This lever sits on the output shaft of a torch weaver and swings the torch holder ±15 degrees. Take the shaft's axis as x = z = 0 and the gear case's cover as y = 0, with y pointing away from it.

- The shaft is 10 mm thick and ends at y = 20. It has a 3 mm cross hole at y = 13, parallel to z.
- The holder's hanger lies against a flat at x = -43, held by two M5 screws at y = 13, z = ±7. The hanger is 6 mm thick, its screws 16 mm long.
- The cover has an arc groove 24 mm from the axis, centred on the -x side, 5 mm wide and 3 mm deep. A 4 mm pin carried by the lever runs in it as the hard stop.
- Screw heads stand 1.7 mm proud of the cover.

The torch weighs 30 N and hangs at y = 65, z = -51. The drive can push against the stop with 4.5 N m. 300 a year, in spatter.

The lever joins a shaft, a stop pin and a hanger, all in fixed places, so it is a short straight bar with one round end. It is milled from 6061-T6 and anodised.

The section is 24 x 14 mm. Strength does not ask for that: 4.5 N m at the pin hole gives under 4 MPa. The joints do. The width leaves 7 mm round the shaft's bore and 2.5 mm outside each M5 thread, and the thickness leaves 4.5 mm on either side of those threads.

The bar spans y = 6 to 20, flush with the shaft's end and 4.3 mm clear of the cover's screw heads.

The bore is reamed to 10 mm, and a 3 mm hole right through the round end takes a cross pin, which cannot slip as a clamp might. The stop pin is pressed into a 3.98 mm hole at x = -24, where the stop force is 4.5 / 0.024 = 188 N. The M5 threads are 11.5 mm deep, for the 10 mm of screw left beyond the hanger.

The part in FreeCAD (millimetres):

```python
"""Weave lever. Here y = 0 is the middle of the bar's thickness, 13 mm out from the gear case's cover."""

import math

import FreeCAD as App
import Part
from FreeCAD import Vector

LEFT = Vector(-1, 0, 0)
FRONT = Vector(0, -1, 0)
UP = Vector(0, 0, 1)
PITCH = {3: 0.5, 4: 0.7, 5: 0.8, 6: 1, 8: 1.25}
LEAD_IN = 0.4
DOWEL_SEATS = {d: d - 0.02 for d in (4, 6)}
WEAVE_SHAFT_D = 10
STOP_R = 24
LEVER_L = 43
LEVER_W = 24
LEVER_T = 14
HANGER_SCREW_ZS = (-7, 7)


def bored(place, out, d, depth, lead=0):
    """The tool for a plain hole; out points out of the metal."""
    tool = Part.makeCylinder(d / 2, depth - lead, place - out * lead, -out)
    if lead:
        tool = tool.fuse(Part.makeCone(d / 2 + lead, d / 2, lead, place, -out))
    return tool


def tapped(place, out, d, depth):
    """A blind thread, with three pitches of core hole under it."""
    core, floor = round(d - PITCH[d], 1), depth + 3 * PITCH[d]
    thread = Part.makeCylinder(d / 2, depth, place, -out)
    core_hole = Part.makeCylinder(core / 2, floor - depth, place - out * depth, -out)
    tip = Part.makeCone(core / 2, 0, 0.3 * core, place - out * floor, -out)
    return thread.multiFuse([core_hole, tip])


r = LEVER_W / 2
k = r * math.sqrt(0.5)
y = -LEVER_T / 2
top_left, top = Vector(-LEVER_L, y, r), Vector(0, y, r)
end = Vector(r, y, 0)
bottom, bottom_left = Vector(0, y, -r), Vector(-LEVER_L, y, -r)
outline = Part.Wire([
    Part.LineSegment(top_left, top).toShape(),
    Part.Arc(top, Vector(k, y, k), end).toShape(),
    Part.Arc(end, Vector(k, y, -k), bottom).toShape(),
    Part.LineSegment(bottom, bottom_left).toShape(),
    Part.LineSegment(bottom_left, top_left).toShape(),
])
lever = Part.Face(outline).extrude(Vector(0, LEVER_T, 0))

holes = [
    bored(Vector(0, -LEVER_T / 2, 0), FRONT, WEAVE_SHAFT_D, LEVER_T, LEAD_IN),
    bored(Vector(-STOP_R, -LEVER_T / 2, 0), FRONT, DOWEL_SEATS[4], LEVER_T, LEAD_IN),
    # runs 1 mm past the bar on both sides
    bored(Vector(0, 0, LEVER_W / 2 + 1), UP, 3, LEVER_W + 2),
]
holes += [tapped(Vector(-LEVER_L, 0, z), LEFT, 5, 11.5) for z in HANGER_SCREW_ZS]
for hole in holes:
    lever = lever.cut(hole)

result = lever
Part.show(result)
```
